- Carries and stops a small hand-opened service door in the front cover of a hospital robot.
- Datum: centre of the window, 163 mm above the floor; depths are from the cover's outer face.
- Cover: 3 mm plastic, bowed to a 400 mm radius in plan and 340 mm upright. It is widest 115 mm above the floor, and leans back 8 degrees at the datum. Window 158 x 86 mm with 7 mm corners.
- Door: 4 mm thick, its face 1.5 mm deep, 1.2 mm gap all round. From the pins to its hinge edge it is thicker, and reaches 4.5 mm behind their line.
- Hinge: two 3 mm pins on one straight line that leans back 8 degrees with the cover, 64 mm to the robot's right, 9 mm deep at mid-height. The door swings 126 degrees, and its hinge edge turns inward.
- Latch: a cam 23 mm to the left and 26 mm below centre turns down behind the frame, 9.6 mm deep.
- A hand must reach switches behind.
- 40 a year.

Everything here follows a face that bends two ways, yet the hinge must be straight. I sinter the frame in nylon, which gives the curved seat, the ledge and the hinge holes in one piece without a mould.

A rim 6 mm wide runs round the window and is bonded inside the cover. It ends 9 mm deep, so the latch cam passes just behind it. Because the cover curves away above and below, the straight hinge line lies only about 6 mm deep where it crosses the rim. The 3.1 mm pin holes therefore run inside the material.

A 4 mm ledge stops the shut door and gives the cam something to grip. It leaves a clear height of 78 mm for the hand. On the hinge side the ledge ends 15 mm short of the pins, since the door's edge swings inward there.

The model, in build123d:

```python
"""Hatch frame, drawn where it stands in the robot.

The origin is on the floor under the robot's middle; the front is -x, the robot's right +y, and z points up.
The window's centre on the cover's outer face is at x = -346.6, y = 0, z = 163.
"""

import functools
import math
from build123d import *

LENGTH = 700
WALL, BOND = 3, 0.1
HEM, BELLY, RIM = 29, 115, 270
BARREL_R, SHOULDER_R = 340, 20
BOW_R, CORNER_R, CORNER_Y = 400, 120, 128.5
DRAFT = 3
SEAM_X = 168
HATCH_Z, HATCH_W, HATCH_H, HATCH_R = 163, 158, 86, 7
HATCH_SUNK = 1.5
HATCH_T = 4
HATCH_LEDGE = 4
HATCH_RIM = 6
FRAME_DEEP = 7.5
HINGE_Y = 64
HINGE_SUNK = 9
HINGE_D = 3
LEDGE_BACK = 15
BOW_X = BOW_R - LENGTH / 2
BOW_ANGLE = math.degrees(math.asin(CORNER_Y / (BOW_R - CORNER_R)))
CORNER_X = BOW_X - (BOW_R - CORNER_R) * math.cos(math.radians(BOW_ANGLE))
CUT = Mode.SUBTRACT


def polar(radius, angle):
    return radius * math.cos(math.radians(angle)), radius * math.sin(math.radians(angle))


def level(z):
    return Plane.XY.offset(z)


def across(x):
    """The upright plane at x, drawn in y and z; its normal is +x."""
    return Plane.YZ.offset(x)


def upright(x, y, heading):
    c, s = polar(1, heading)
    return Plane((x, y, 0), x_dir=(c, s, 0), z_dir=(s, -c, 0))


def panes(points, length, width, radius=0, plane=Plane.XY):
    with BuildSketch(plane) as sketch:
        with Locations(*points):
            RectangleRounded(length, width, radius) if radius else Rectangle(length, width)
    return sketch.sketch


def on_barrel(z):
    """How far the shell lies inside its widest line at height z, and its lean there."""
    lean = math.asin((z - BELLY) / BARREL_R)
    return BARREL_R * (1 - math.cos(lean)), math.degrees(lean)


def under_bow(y, z, sunk):
    """A place that much under the front face: its x runs to the left, its z points outward."""
    inset, lean = on_barrel(z)
    turn = Pos(BOW_X, 0) * Rot(0, 0, -math.degrees(math.asin(y / (BOW_R - inset))))
    return turn * Plane((inset - BOW_R, 0, z), x_dir=(0, -1, 0), z_dir=Vector(-1, 0, 0).rotate(Axis.Y, lean)).offset(-sunk).location


HINGE = under_bow(HINGE_Y, HATCH_Z, HINGE_SUNK)


def barrel_section(reach, under, foot):
    """Half the shell's upright section, under its outer face by that much, before the shoulder is rounded."""
    radius, top = BARREL_R - under, RIM + 5
    hem, crown = [(reach - BARREL_R + math.sqrt(radius**2 - (z - BELLY) ** 2), z) for z in (foot, top)]
    with BuildSketch() as section:
        with BuildLine():
            RadiusArc(hem, crown, -radius)
            Polyline(crown, (0, top), (0, foot), hem)
        make_face()
    return section.sketch


def rim_plane(under):
    return Plane((-SEAM_X, 0, RIM), z_dir=Vector(0, 0, 1).rotate(Axis.Y, -DRAFT)).offset(-under)


@functools.cache
def end_body(under, foot=HEM, past=10):
    """The solid of the front end: bow, corners and flanks, with a top that falls toward the bow."""
    flank = 90 + DRAFT
    bow, corner = barrel_section(BOW_R, under, foot), barrel_section(CORNER_R, under, foot)
    with BuildPart() as body:
        revolve(upright(BOW_X, 0, 180 - BOW_ANGLE) * bow, Axis((BOW_X, 0, 0), (0, 0, 1)), 2 * BOW_ANGLE)
        for side, start in ((1, flank), (-1, 180 + BOW_ANGLE)):
            y = side * CORNER_Y
            revolve(upright(CORNER_X, y, start) * corner, Axis((CORNER_X, y, 0), (0, 0, 1)), 180 - BOW_ANGLE - flank)
            extrude(upright(CORNER_X, y, side * flank) * corner, amount=side * 80)
        extrude(panes([(CORNER_X + 40, 0)], 80, 2 * CORNER_Y + 40, plane=level(foot)), amount=RIM + 5 - foot)
        split(bisect_by=across(past - SEAM_X), keep=Keep.BOTTOM)
        split(bisect_by=rim_plane(under), keep=Keep.BOTTOM)
        top = body.faces().sort_by(Axis.Z)[-1]
        fillet(top.edges().sort_by(Axis.X)[:-1], SHOULDER_R - under)
    return body.part


def hatch_window(grow):
    return panes([(0, HATCH_Z)], HATCH_W + 2 * grow, HATCH_H + 2 * grow, HATCH_R + grow, across(-LENGTH / 2))


with BuildPart() as frame:
    extrude(hatch_window(HATCH_RIM), amount=40)
    add(end_body(WALL + BOND), mode=Mode.INTERSECT)
    extrude(hatch_window(0), amount=40, mode=CUT)
    with BuildPart():  # the ledge for the shut door; the open door lies against the window's edge
        extrude(hatch_window(1), amount=40)
        add(end_body(HATCH_SUNK + HATCH_T + BOND), mode=Mode.INTERSECT)
        extrude(hatch_window(-HATCH_LEDGE), amount=40, mode=CUT)
        split(bisect_by=Plane(HINGE * Pos(LEDGE_BACK, 0) * Rot(0, 90, 0)))
    add(end_body(HATCH_SUNK + FRAME_DEEP), mode=CUT)
    with Locations(HINGE):
        Cylinder((HINGE_D + BOND) / 2, 2 * HATCH_H, rotation=(90, 0, 0), mode=CUT)

result = frame.part
```
